A floating heat sink rides on the roof of a module port, and this part presses it down. Sizes in mm: back from the port's mouth, up from the roof's top face.

- Force: at least 2 N with the port empty, and 5 to 20 N when a module lifts the sink by 0.35. The lift must end below 1.
- Sink: base 18.8 wide, top at 1.6. Two grooves, 2.8 wide with floors at 0.45, cross it at 24.5 and 39.7. Five lines of pins run lengthwise; the inner three are 1.0 thick, at 4.05 pitch.
- Light rods pass over it, undersides at 2.95.
- Port walls: outer faces 19.15 apart. Each has two hooks at 22.1 and 42.1, 2.2 wide, with tips pointing down at -3.7 and standing 0.4 out.
- Fitted by hand from above, without adjustment; 200,000 a year.
- Indoors, -55 to 85 °C.

The force has to come right without adjustment, so the shape alone must set it. I make a closed frame in one stamping of 0.25 mm stainless 301, a spring steel that yields at 1,250 MPa.

Two straps, 2.5 mm wide, cross the sink in its grooves. Between fully clamped ends 19.4 mm apart they would give 2 x 192EI/L³, 33 N/mm; I estimate 29. This is the fitted shape; the die bends the corners 2.5° further, for 4 N at rest, which makes 14 N at 0.35 mm of lift. At about 0.75 mm the 1 mm corners meet the groove floors and end the lift, at an estimated 1,000 MPa, to be tested.

Two rungs, 1.2 mm wide, join the straps and press on the base either side of the middle pins. They also tie both straps into one flat, so the side plates fold down together in the die.

Each plate is 25 mm long, with two windows that snap over the hooks.

CAD program (FreeCAD, mm):

```python
"""Spring clip. A closed frame of two side plates, two straps and two rungs; its origin is on the port's centreline, 32.1 back from the mouth and 9.3 below the roof's top face, and +x points to the mouth."""

import FreeCAD as App
import Part
from FreeCAD import Vector

T = 0.25
LAP = 0.02
CORNER = 0.15
PORT_W, PORT_H = 18.65, 8.8  # QSFP cage, SFF-8436
SIDE, ROOF = PORT_W / 2 + T, PORT_H + 2 * T
SLIT = 0.3
HOOK_Z = 5.6
HOOK_L = 1.7
HOOK_W = 2.2
HOOK_SPAN = 20
SINK_FRONT = -13.5
BASE_H = 1.6
ROW_T, ROW_PITCH, ROW_GROUPS = 1.2, 2.8, (4, 5, 6)
GROOVE_W = 2.8
ROW_XS = [SINK_FRONT - (sum(ROW_GROUPS[:g]) + i) * ROW_PITCH - g * (GROOVE_W + ROW_T - ROW_PITCH)
          for g, rows in enumerate(ROW_GROUPS) for i in range(rows)]  # front face of each row
GROOVE_XS = [ROW_XS[sum(ROW_GROUPS[:g])] + GROOVE_W / 2 for g in (1, 2)]
CLIP_X, CLIP_L, CLIP_Z, CLIP_R = sum(GROOVE_XS) / 2, 25, 4.4, 1
CLIP_NOTCH_W, CLIP_NOTCH_H = 4.4, 1
STRAP_W = 2.5
RUNG_Y, RUNG_W = 1.5, 1.2  # two rungs between the straps bear on the heat sink's base, beside its middle pins

X, Y, Z = Vector(1, 0, 0), Vector(0, 1, 0), Vector(0, 0, 1)


def block(length, width, height, x, y, z):
    """Box centred on x and y that stands on z."""
    return Part.makeBox(length, width, height, Vector(x - length / 2, y - width / 2, z))


def edges_along(shape, axis):
    """Straight edges parallel to the axis."""
    return [e for e in shape.Edges
            if isinstance(e.Curve, Part.Line) and e.Curve.Direction.cross(axis).Length < 1e-6]


def arch(width, height, radius):
    """Block on the roof's level, as long as a strap is wide, with its two upper edges rounded."""
    body = block(STRAP_W, width, height, 0, 0, ROOF)
    upper = [e for e in edges_along(body, X) if e.CenterOfMass.z > ROOF + height / 2]
    return body.makeFillet(radius, upper)


plate_y = SIDE + LAP + T / 2

plate = block(CLIP_L, T, ROOF - CLIP_Z, 0, 0, CLIP_Z)
plate = plate.cut(block(CLIP_NOTCH_W, 4 * T, 2 * CLIP_NOTCH_H, 0, 0, ROOF - CLIP_NOTCH_H))
plate = plate.makeFillet(2 * CORNER, edges_along(plate, Y))
for x in (-HOOK_SPAN / 2, HOOK_SPAN / 2):
    window = block(HOOK_W + 2 * SLIT, 4 * T, HOOK_L + SLIT, x, 0, HOOK_Z - LAP)
    plate = plate.cut(window.makeFillet(CORNER, edges_along(window, Y)))

outer_r = CLIP_R + T
strap = arch(2 * (SIDE + LAP + T), BASE_H + T, outer_r).cut(arch(2 * (SIDE + LAP), BASE_H, CLIP_R))

rungs = [block(GROOVE_XS[0] - GROOVE_XS[1], RUNG_W, T, 0, y, ROOF + BASE_H) for y in (-RUNG_Y, RUNG_Y)]

plates = [plate.translated(Vector(0, y, 0)) for y in (-plate_y, plate_y)]
straps = [strap.translated(Vector(x - CLIP_X, 0, 0)) for x in GROOVE_XS]
clip = plates[0].multiFuse(plates[1:] + straps + rungs).removeSplitter()

rung_corners = [e for e in edges_along(clip, Z)
                if abs(e.CenterOfMass.y) < RUNG_Y + RUNG_W and e.CenterOfMass.z > ROOF]
result = clip.makeFillet(2 * CORNER, rung_corners)
Part.show(result)
```
